- Barrel for the eye lens of a telescope; the user turns it to sharpen the cross hairs.
- Datum: the face with the hairs; toward the eye is positive.
- Lens group: 10 mm in diameter, 10 mm long, focal length 6.7 mm. At mid setting its rear edge lies at 16 mm.
- Fixed holder: inside thread 14 × 0.5 from 3.35 to 8.8 mm; then a wall from 10 to 13.5 mm with a 12.1 mm bore and an O-ring of 12 mm bore. The cell of the hairs ends at 3.3 mm.
- A finger ring with a 12 mm bore, 4.1 mm long, sits outside the wall, ending at 19 mm.
- Adjustment: at least ±5 dioptres. The barrel must not come out in the user's hand.
- Rain, sweat, −20 to +50 °C.
- 2,000 a year.

To stay captive, the barrel goes in from the inside. Its 14 mm thread is larger than the bore in the wall, so the thread's end stops against that wall.

With a 6.7 mm lens, one dioptre is 6.7² / 1000 = 0.045 mm. The 0.5 mm pitch gives 11 dioptres a turn, so ±5 takes about half a turn each way. The thread is 3.6 mm long and leaves 1.4 mm before the wall, far more than the eye needs; the rest takes up errors in the lens's place.

The neck is 11.96 mm, which slides in the wall and squeezes the O-ring. The lens goes into a 10.04 mm bore and rests on a shoulder at 16 mm. That leaves a neck wall of 0.96 mm, which brass C360 allows on the lathe. A 7 mm opening flares toward the eye. The finished barrel is 14 mm long and blackened.

The part in OpenSCAD (millimetres):

```openscad
// Eyepiece. The face with the hairs lies at z = 61, and z grows toward the eye.

$fn = 96;

EYEPIECE_END = 80;

OCULAR_THREAD = 14;
OCULAR_THREAD_Y = [66, 69.6];
OCULAR_NECK_D = 12;

r = OCULAR_THREAD / 2;
neck = OCULAR_NECK_D / 2 - 0.02;
start = OCULAR_THREAD_Y[0];
end = OCULAR_THREAD_Y[1];
bore = 5.02;
eye_hole = 3.5;

module barrel() {
    rotate_extrude()
        polygon([
            // 0.3 chamfer at the bore
            [bore, start + 0.3],
            [bore + 0.3, start],
            // 0.4 chamfer at the thread
            [r - 0.4, start],
            [r, start + 0.4],
            [r, end],
            [neck, end],
            // 0.3 chamfer at the eye end
            [neck, EYEPIECE_END - 0.3],
            [neck - 0.3, EYEPIECE_END],
            // flared eye hole
            [4.7, EYEPIECE_END],
            [eye_hole, EYEPIECE_END - 1.2],
            [eye_hole, EYEPIECE_END - 3],
            [bore, EYEPIECE_END - 3]
        ]);
}

barrel();
```
